- Protects a dial gauge on a hand tool that is dropped 1 m onto concrete.
- Datum: the dial's axis as z, with z 0 on the axis of the gauge's stem; front positive, mm.
- Gauge case: 55 across, from z -10 to 14.5. The front opening in its rim is 51 across, with the window's face at z 14; all of it stays visible.
- Stem: leaves the case radially at z 0, a 14 mm square with corners turned to 16.
- The boot goes on before the gauge is screwed to the tool. It must stay on without adhesive and not turn on the case.
- Width over everything: 80 at most.
- Sun, rain, -10 to 60 °C.
- 200,000 a year.

Concrete will meet the rim or the window first, so the boot needs soft material standing beyond both. It is injection moulded in EPDM, which takes sun and rain.

The shell is 2.75 mm thick with a 54 mm bore, stretched over the 55 mm case. A front lip with a 52 mm opening and a back wall with a 42 mm one hold it lengthwise. Both openings let the core strip out. A closed 17 mm hole round the stem stops it turning.

Twenty-seven ribs, 1.6 mm thick, stand 5.25 mm off the shell and bring it to 70 mm across. They bend and fold under a knock. They also run past both ends, 6 mm in front of the window and 4.5 mm behind the case. They are left out near the stem to clear its hole. The ribs are widest near the middle, where the mould parts.

The part in FreeCAD (millimetres):

```python
"""Boot."""

import FreeCAD as App
import Part
from FreeCAD import Vector

CASE_BACK = -10
GLASS_Z = 14
BEZEL_T = 0.5
BOOT_D, BOOT_LIP_D, BOOT_LIP_H = 59.5, 52, 2
BOOT_BORE, BOOT_BACK_D, STEM_HOLE = 54, 42, 17  # stretched on the case; its back wall and the closed hole for the stem keep it on
RIB_STEP, RIB_COUNT, RIB_T = 12, 27, 1.6
RIB = [(28, -14.5), (32.5, -14.5), (35, 1), (32.5, 20), (28, 20)]  # radius, height


def section(points):
    """Half the section of a round piece about Z, from (diameter, z) corners."""
    corners = [Vector(0, d / 2, z) for d, z in points]
    return Part.Face(Part.makePolygon(corners + corners[:1]))


CASE_FRONT = GLASS_Z + BEZEL_T
BOOT_BACK, BOOT_FRONT = CASE_BACK - BOOT_LIP_H, CASE_FRONT + BOOT_LIP_H

boot = section([(BOOT_BACK_D, BOOT_BACK), (BOOT_D, BOOT_BACK), (BOOT_D, BOOT_FRONT), (BOOT_LIP_D, BOOT_FRONT),
                (BOOT_LIP_D, CASE_FRONT), (BOOT_BORE, CASE_FRONT), (BOOT_BORE, CASE_BACK),
                (BOOT_BACK_D, CASE_BACK)]).revolve(Vector(0, 0, 0), Vector(0, 0, 1), 360)

corners = [Vector(r, -RIB_T / 2, z) for r, z in RIB]
rib = Part.Face(Part.makePolygon(corners + corners[:1])).extrude(Vector(0, RIB_T, 0))
rib = rib.makeFillet(0.8, [e for e in rib.Edges if abs(e.tangentAt(e.FirstParameter).y) > 0.99])
sweep_angle = RIB_STEP * (RIB_COUNT - 1)
boot = boot.multiFuse([rib.rotated(Vector(0, 0, 0), Vector(0, 0, 1), 90 - sweep_angle / 2 + i * RIB_STEP)
                       for i in range(RIB_COUNT)])

boot = boot.cut(Part.makeCylinder(STEM_HOLE / 2, BOOT_D, Vector(0, 0, 0), Vector(0, -1, 0)))

result = boot
Part.show(result)
```
